- Job: close the rear half of an indoor robot's round base, from the tub up to the column. Datum: the robot's vertical axis, heights from the floor, mm.
- Below: the tub's rim, inside radius 263.9, top at 139. The skirt ends inside it.
- Inside: deck edge, radius 256, at 230 to 236; fan corners at radius 250, up to 261.
- Top: a ring of inside radius 186.55 is bonded round it from 416 up. Two lugs of outside radius 183.45, at 418 to 428, are bonded inside and carry it.
- Front: meets the front shells on the plane through the axis.
- Rear: a hatch, 148.8 × 85.8 with 7.4 corners, centred at 219, its face 1 inside the skirt's. Two flush sonars, 16 across, at 158, 20.5 degrees either side of the back.
- Knocks from luggage, cleaning spray.
- 200 a year.

A half shell over 500 mm wide at 200 a year points to vacuum-formed ABS, painted. Splitting it on the plane through the axis lets it leave the form without undercuts.

I want a 3 mm wall after forming. The half round has 1.57 times the area of the flat sheet over it, so 3 mm sheet would thin to 1.9 mm on average, and further as it covers the form's ends. The sheet must therefore start well above 4.7 mm; the former picks it so that the trimmed wall measures 3 mm. An outside radius of 261.5 leaves 2.4 mm to the tub's rim and at least 1.6 mm between the inside and the deck. The wall stays upright past the sonars, then bends in on a large radius to a cone and a short neck of radius 186.5. That neck fits between the ring and the lugs with room for adhesive. The large bend also helps the sheet to draw evenly.

The hatch opening is routed to 150 × 87, which leaves 0.6 mm all round. The sonar holes are drilled in a jig to 16.27, a close fit for bonding flush. The front edge stops 0.25 mm short of the joint plane, so two painted halves don't rub.

CAD program (CadQuery, mm):

```python
"""Rear skirt."""

import math
import cadquery as cq

WALL = 3  # vacuum-formed shells
SEAM = 0.25  # each half shell stops so far short of the middle
SKIRT_R, SKIRT_Z, SKIRT_KNEE, SKIRT_SLOPE, SKIRT_NECK, SKIRT_TOP = 261.5, 129, 285, 30, 186.5, 427
NECK_BLEND = 3
SONAR_TURN = 20.5
REAR_SONAR_Z, REAR_SONAR_HOLE = 158, 16.27  # white, and flush with the skirt in holes of 41/64 inch
HATCH_W = 150
HATCH_H = 87
HATCH_Z = 219
HATCH_R = 8


def slope(angle):
    return math.tan(math.radians(angle))


# centres of the two blends; the knee's lies on the axis, the neck's outside the skirt
KNEE_CENTRE = (0, SKIRT_KNEE - SKIRT_R * slope(SKIRT_SLOPE / 2))
NECK_CENTRE = (
    SKIRT_NECK + NECK_BLEND,
    SKIRT_KNEE + (SKIRT_R - SKIRT_NECK) / slope(SKIRT_SLOPE) + NECK_BLEND * slope(SKIRT_SLOPE / 2),
)


def around(centre, radius, angle):
    """A point (r, z) on a blend."""
    a = math.radians(angle)
    return centre[0] + radius * math.cos(a), centre[1] + radius * math.sin(a)


def blends(depth):
    """Start, middle and end of the knee and of the neck blend, at a depth under the surface."""
    knee = [around(KNEE_CENTRE, SKIRT_R - depth, a) for a in (0, SKIRT_SLOPE / 2, SKIRT_SLOPE)]
    neck = [around(NECK_CENTRE, NECK_BLEND + depth, 180 + a) for a in (SKIRT_SLOPE, SKIRT_SLOPE / 2, 0)]
    return knee, neck


knee, neck = blends(0)
inner_knee, inner_neck = blends(WALL)

skirt = (
    cq.Workplane("XZ")
    .moveTo(SKIRT_R, SKIRT_Z)
    .lineTo(*knee[0])
    .threePointArc(knee[1], knee[2])
    .lineTo(*neck[0])
    .threePointArc(neck[1], neck[2])
    .lineTo(SKIRT_NECK, SKIRT_TOP)
    .lineTo(SKIRT_NECK - WALL, SKIRT_TOP)
    .lineTo(*inner_neck[2])
    .threePointArc(inner_neck[1], inner_neck[0])
    .lineTo(*inner_knee[2])
    .threePointArc(inner_knee[1], inner_knee[0])
    .lineTo(SKIRT_R - WALL, SKIRT_Z)
    .close()
    .revolve(360, (0, 0, 0), (0, 1, 0))
)

# the rear half
half = (
    cq.Workplane("XY")
    .box(2 * SKIRT_R + 10, SKIRT_R + 5, SKIRT_TOP + 5, centered=(True, False, False))
    .translate((0, SEAM, 0))
)
skirt = skirt.intersect(half)

hatch = (
    cq.Workplane("XZ", origin=(0, 0, HATCH_Z))
    .rect(HATCH_W, HATCH_H)
    .extrude(-SKIRT_R - 5)
    .edges("|Y")
    .fillet(HATCH_R)
)
skirt = skirt.cut(hatch)

sonar_hole = (
    cq.Workplane("XZ", origin=(0, SKIRT_R, REAR_SONAR_Z))
    .circle(REAR_SONAR_HOLE / 2)
    .extrude(2 * WALL)
)
for turn in (SONAR_TURN, -SONAR_TURN):
    skirt = skirt.cut(sonar_hole.rotate((0, 0, 0), (0, 0, 1), turn))

result = skirt
```
